This plate closes the free end of a linear stage, carries the screw's tail bearing and takes 1,080 N from two buffers. Heights are from the machine bed, depths from the rail's end face. The rail is 60 mm wide and has M4 threads 26 mm either side at 4 and 16 mm up, and 3 mm dowels standing 4 mm proud, 19 mm either side at 3.5 mm. The bearing, 15 mm outside, lies 23 mm up between depths 0.5 and 5.5 and must float; a 9 mm clip and the shaft's end reach 7.5. The buffers, 7 x 11.7 mm with 4 mm stems, sit 17.5 mm either side at 11 mm up and may stand only 7.7 mm proud. A grease nipple 5.5 mm wide, 16 mm to the right as seen from outside and 20.5 up, enters by up to 4 mm. Outside, a snap-in cover 21 x 23 mm with a round top, and a 0.4 mm bead round its inner 1.2 mm, sits 3 mm deep, its lower edge 4.5 mm up. An optional cover needs two M3 threads, 40 mm apart, on top at 43 mm, and a plate that steps in to 57.4 mm wide at about 38 mm up. Make 5,000 a year.

Nearly everything here is a bore or pocket in one of two faces, so I mill the plate from 6061-T6 and anodise it. Bearing seat and dowel holes share a set-up.

The seat is 6 mm deep, which gives the bearing 0.5 mm to float. A 12 mm bore behind it, to 8.5 mm, clears clip and shaft end. In a plate 11 mm thick that bore breaks into the 3 mm cover recess, which the cover then closes. An undercut 0.5 mm deep round the recess holds the cover's bead.

The dowel holes are 3.3 mm, so the bearing can be centred before the screws are tightened. Recesses 9 mm wide and 4 mm deep set the buffers back to 7.7 mm and leave them room to bulge. The nipple gets a pocket 7.5 x 5.5 mm. The M3 threads run down into two 6.6 mm through holes. The lower edge stays 0.5 mm off the bed.

The part in build123d (millimetres):

```python
"""End plate."""

import math
from build123d import *

AXIS_Z = 23
EDGE, LEAD_IN = 0.4, 0.3
CLEARANCE = {2.2: 2.7, 2.5: 2.9, 3: 3.4, 4: 4.5, 5: 5.5}  # from M2.5, ISO 273 medium
MOULD_PLAY = 0.1
RAIL_SCREW_Y = 26
RAIL_SCREW_Z = (4, 16)
RAIL_SCREWS = [(s * RAIL_SCREW_Y, z) for s in (-1, 1) for z in RAIL_SCREW_Z]
DOWELS = [(s * 19, 3.5) for s in (-1, 1)]  # they hold the plate in place for its screws
DOWEL_D = 3
DOWEL_PROUD = 4
DOWEL_SLIP_D = DOWEL_D + 0.3  # the play lets the bearing be centred before the screws are tightened
CHIP_ROOM = 1
RACE_Y, RACE_Z = 21.5, 18.5
TURN_R = 3.75
LOOP_SLOPE = 30
PORT_OFFSET = 4.5
HOUSING_W, HOUSING_BOTTOM, HOUSING_TOP = 59.6, 0.5, 43
COVER_W = 57.4
COVER_Z = 38
COVER_HOLE_Y = 20
PLATE_T = 11
PLATE_HOLES, PLATE_HOLE_D = [(s * 19, 34.5) for s in (-1, 1)], 6.6
SEAT_D, SEAT_DEPTH = 9, 4
RED_W, RED_Z, RED_CORNER = 21, (4.5, 27.5), 1.6
RED_DEPTH = 3
BEAD = 0.4
BEAD_CORNER = 3.5
BEAD_X = 0.8
BEAD_GROOVE, BEAD_GROOVE_W = BEAD + MOULD_PLAY, BEAD_X + BEAD
NIPPLE_ROOM_D, NIPPLE_ROOM_DEPTH = 7.5, 5.5  # takes the nipple when the bumpers give
BUMPERS = [(s * 17.5, 11) for s in (-1, 1)]
BUMPER_HOLE_D = 4
BUMPER_HOLE_DEPTH = 5
BUMPER_ROOM_D, BUMPER_SINK = 9, 4  # the recesses set the bumpers back to 7.7 proud and leave them room to bulge
TAIL_BEARING = (6, 8.9, 15, 5)  # 696
TAIL_D, _, TAIL_BEARING_D, TAIL_W = TAIL_BEARING
TAIL_SEAT_DEPTH, TAIL_ROOM_D, TAIL_ROOM_DEPTH = 6, 12, 8.5


def polar(radius, angle, centre=(0, 0)):
    return centre[0] + radius * math.cos(math.radians(angle)), centre[1] + radius * math.sin(math.radians(angle))


TURN_CENTRE = polar(-TURN_R, LOOP_SLOPE, (RACE_Y, RACE_Z))
PORT = polar(PORT_OFFSET, LOOP_SLOPE + 90, TURN_CENTRE)


def across(x):
    """The plane square to the screw at x; its coordinates are y and z."""
    return Plane.YZ.offset(x)


def both_sides(half):
    """A closed outline from its +y half, listed upward."""
    return [*half, *((-y, z) for y, z in reversed(half))]


def blind_hole(d, depth, drill_d, drill_depth, lead_in):
    """A hole down from z = 0: its chamfered mouth, its finished length, then the drill's own length and point."""
    mouth = [(d / 2, -lead_in), (d / 2 + lead_in, 0)] if lead_in else [(d / 2, 0)]
    with BuildPart(mode=Mode.PRIVATE) as hole:
        with BuildSketch(Plane.XZ):
            Polygon((0, 0), (0, -drill_depth - drill_d / 2 * math.tan(math.radians(20))), (drill_d / 2, -drill_depth), (drill_d / 2, -depth),
                    (d / 2, -depth), *mouth, align=None)
        revolve(axis=Axis.Z)
    return hole.part


def dowel_slip_hole():
    return blind_hole(DOWEL_SLIP_D, DOWEL_PROUD, DOWEL_SLIP_D, DOWEL_PROUD + CHIP_ROOM, LEAD_IN)


def facing(way, points):
    """Places at these points, with z pointing that way."""
    return [Plane(origin=point, z_dir=way).location for point in points]


def red_cap_outline(grow=0, corner=RED_CORNER):
    half, bottom, centre = RED_W / 2 + grow, RED_Z[0] - grow, RED_Z[1] - RED_W / 2
    with BuildSketch(mode=Mode.PRIVATE) as outline:
        with BuildLine():
            Polyline((-half, centre), (-half, bottom), (half, bottom), (half, centre))
            ThreePointArc((half, centre), (0, centre + half), (-half, centre))
        make_face()
        fillet(outline.vertices().group_by(Axis.Y)[0], corner + grow)
    return outline.sketch


def end_plate_outline():
    return both_sides([(HOUSING_W / 2, HOUSING_BOTTOM), (HOUSING_W / 2, COVER_Z - (HOUSING_W - COVER_W) / 4),
                       (COVER_W / 2, COVER_Z + (HOUSING_W - COVER_W) / 4), (COVER_W / 2, HOUSING_TOP)])


cap_seat, bead_groove, pin_hole = red_cap_outline(), red_cap_outline(BEAD_GROOVE, BEAD_CORNER), dowel_slip_hole()
with BuildPart() as plate:
    with BuildSketch(across(0)):
        Polygon(*end_plate_outline(), align=None)
    extrude(amount=PLATE_T)
    chamfer(plate.edges().filter_by(Axis.X, reverse=True), EDGE)
    # Inner face: the floating bearing's seat, room for clip and nipple, dowel and bumper holes
    with Locations(*facing((-1, 0, 0), [(0, 0, AXIS_Z)])):
        CounterSinkHole(TAIL_BEARING_D / 2, TAIL_BEARING_D / 2 + EDGE, TAIL_SEAT_DEPTH, 90)
        Hole(TAIL_ROOM_D / 2, TAIL_ROOM_DEPTH)
    with Locations(*facing((-1, 0, 0), [(0, *PORT)])):
        Hole(NIPPLE_ROOM_D / 2, NIPPLE_ROOM_DEPTH)
    with Locations(*facing((-1, 0, 0), [(0, *p) for p in DOWELS])):
        add(pin_hole, mode=Mode.SUBTRACT)
    with Locations(*facing((-1, 0, 0), [(0, *p) for p in BUMPERS])):
        CounterBoreHole(BUMPER_HOLE_D / 2, BUMPER_ROOM_D / 2, BUMPER_SINK, BUMPER_SINK + BUMPER_HOLE_DEPTH)
    # Outer face: screw seats that break through the sides, the lower ones through the corners
    with BuildSketch(across(PLATE_T)):
        with Locations(*RAIL_SCREWS):
            Circle(SEAT_D / 2)
        with Locations(*[(s * (RAIL_SCREW_Y + SEAT_D / 2), RAIL_SCREW_Z[0] - SEAT_D / 2) for s in (-1, 1)]):
            Rectangle(SEAT_D, SEAT_D)
    extrude(amount=-SEAT_DEPTH, mode=Mode.SUBTRACT)
    extrude(across(PLATE_T) * cap_seat, RED_DEPTH, dir=(-1, 0, 0), mode=Mode.SUBTRACT)
    extrude(across(PLATE_T - RED_DEPTH) * bead_groove, BEAD_GROOVE_W, dir=(1, 0, 0), mode=Mode.SUBTRACT)
    with BuildSketch(across(0)):
        with Locations(*RAIL_SCREWS):
            Circle(CLEARANCE[4] / 2)
    extrude(amount=PLATE_T, mode=Mode.SUBTRACT)
    with Locations(*facing((1, 0, 0), [(PLATE_T, *p) for p in PLATE_HOLES])):
        Hole(PLATE_HOLE_D / 2)
    chamfer([edge for wire in plate.faces().sort_by(Axis.X)[-1].inner_wires() for edge in wire.edges()], EDGE)
    # M3 for the cover, through into the holes below
    with Locations(*[(PLATE_T / 2, s * COVER_HOLE_Y, HOUSING_TOP) for s in (-1, 1)]):
        CounterSinkHole(3 / 2, 3 / 2 + EDGE, HOUSING_TOP - PLATE_HOLES[0][1], 90)

result = plate.part
```
